An intermediate gear in a small reducer turns freely on a fixed 3 mm steel pin, between two thrust faces of filled nylon at z 0 and z 13.95.

It is driven by an 11-tooth acetal pinion: module 1, profile shift +0.35, centre 20.55 mm away, teeth from z 0.15 to 7.45. It drives a 43-tooth steel gear: module 0.8, shift -0.35, centre 22.45 mm away, teeth from z 5.85 to 11.85. All teeth are straight, 20 degrees.

At stall the tooth forces are 48 N on the driven side and 140 N on the driving side. It runs at 81 rpm in both directions, in grease and damp air, and nobody will oil the pin again.

Room round the axis: the case wall at radius 16.2; above z 6.3 a fixed block comes within 6.7 mm; above z 7.4 a worm wheel comes within 10.9 mm. Plan for 120,000 a year.

The centre distances call for 30 teeth of module 1 and 13 of module 0.8. With 140 N on 6 mm of face and a form factor of 0.3, the small teeth see 97 MPa. That rules out plastic. At this volume a two-step steel gear is cheapest pressed and sintered, with no tooth cutting. It is hardened to 45 HRC, its bore is honed to 3.03 mm, and it is soaked in oil, which feeds the pin for life.

The large gear is 4.9 mm wide and ends 0.5 mm under the output gear, which overlaps it. The pinion runs 8.4 mm up to the end, 12.6 mm across, and so passes the fixed block. A shift of +0.35 keeps its 13 teeth from being undercut; the large gear has -0.35 to suit its mate. All roots are fully rounded.

The gear is 13.6 mm long, with 0.35 mm of end play. A small hub stands 0.3 mm proud below, so only it rubs on that side. Eight 4 mm holes on a 9.8 mm radius lighten the web. They stay 1.5 mm clear of the pinion's tips, which is the wall of the punch that presses the web. Holes of 5 mm on a 9.4 mm radius would leave it 0.6 mm, which is too thin.

The part in CadQuery (millimetres):

```python
"""Idler gear, built round z. Its z 25.05 is the brief's z 0."""

import math
import cadquery as cq

FIRST_MODULE, FIRST_TEETH = 1, (11, 30)
LAST_MODULE = 0.8
LAST_TEETH = (13, 43)
SHIFT = 0.35
BACKLASH = 0.08
GEAR_Z = (25.2, 38.8)  # the gear's two ends
PIN_D = 3


def polar(r, angle):
    return r * math.cos(math.radians(angle)), r * math.sin(math.radians(angle))


def gear_outline(module, teeth, shift, z, backlash=BACKLASH):
    """An involute gear, 20 degrees, with fully rounded roots and a tooth on +x."""
    angle, pitch_r = math.radians(20), module * teeth / 2
    base, tip, root = pitch_r * math.cos(angle), pitch_r + module * (1 + shift), pitch_r - module * (1.25 - shift)

    def involute(a):
        return math.tan(a) - a

    def half(r):
        thickness = module * (math.pi / 2 + 2 * shift * math.tan(angle)) - backlash
        return math.degrees(thickness / (2 * pitch_r) + involute(angle) - involute(math.acos(min(base / r, 1))))

    start = max(base, root + 0.3 * module)
    radii = [start + (tip - start) * f for f in (0, 0.15, 0.4, 0.7, 1)]
    step = 360 / teeth
    foot, deep = half(start), start - (start - root) * 4 / 3
    inward = 0.12 * (step - 2 * foot)

    outline = cq.Workplane("XY", origin=(0, 0, z)).moveTo(*polar(start, -foot))
    for k in range(teeth):
        middle = 360 * k / teeth
        rising = [polar(r, middle - half(r)) for r in radii]
        falling = [polar(r, middle + half(r)) for r in radii[::-1]]
        outline = (
            outline.spline(rising[1:], includeCurrent=True)
            .threePointArc(polar(tip, middle), falling[0])
            .spline(falling[1:], includeCurrent=True)
            .bezier(
                [
                    polar(deep, middle + foot + inward),
                    polar(deep, middle + step - foot - inward),
                    polar(start, middle + step - foot),
                ],
                includeCurrent=True,
            )
        )
    return outline.close()


IDLER_STEP_Z = 30.4
IDLER_PLAY = 0.03
IDLER_HUB_R = 3.4
IDLER_HOLES = (8, 9.8, 4)  # count, radius of their circle, diameter; leaves the punch 1.5 mm round the pinion

low, high = GEAR_Z
web_z = low + 0.3

wheel = gear_outline(FIRST_MODULE, FIRST_TEETH[1], -SHIFT, web_z).extrude(IDLER_STEP_Z - web_z)
pinion = gear_outline(LAST_MODULE, LAST_TEETH[0], SHIFT, IDLER_STEP_Z).extrude(high - IDLER_STEP_Z)
hub = (
    cq.Workplane("XZ")
    .polyline([(0, low), (IDLER_HUB_R, low), (IDLER_HUB_R + 0.3, web_z), (0, web_z)])
    .close()
    .revolve(360, (0, 0, 0), (0, 1, 0))
)

gear = wheel.union(pinion).union(hub)

# pin bore, chamfered at both ends
gear = gear.faces(">Z").workplane(origin=(0, 0, 0)).hole(PIN_D + IDLER_PLAY)
gear = gear.edges(cq.selectors.RadiusNthSelector(0)).chamfer(0.3)

# web holes
count, radius, d = IDLER_HOLES
gear = gear.faces(">Z").workplane(origin=(0, 0, 0)).polarArray(radius, 0, 360, count).hole(d)

result = gear
```
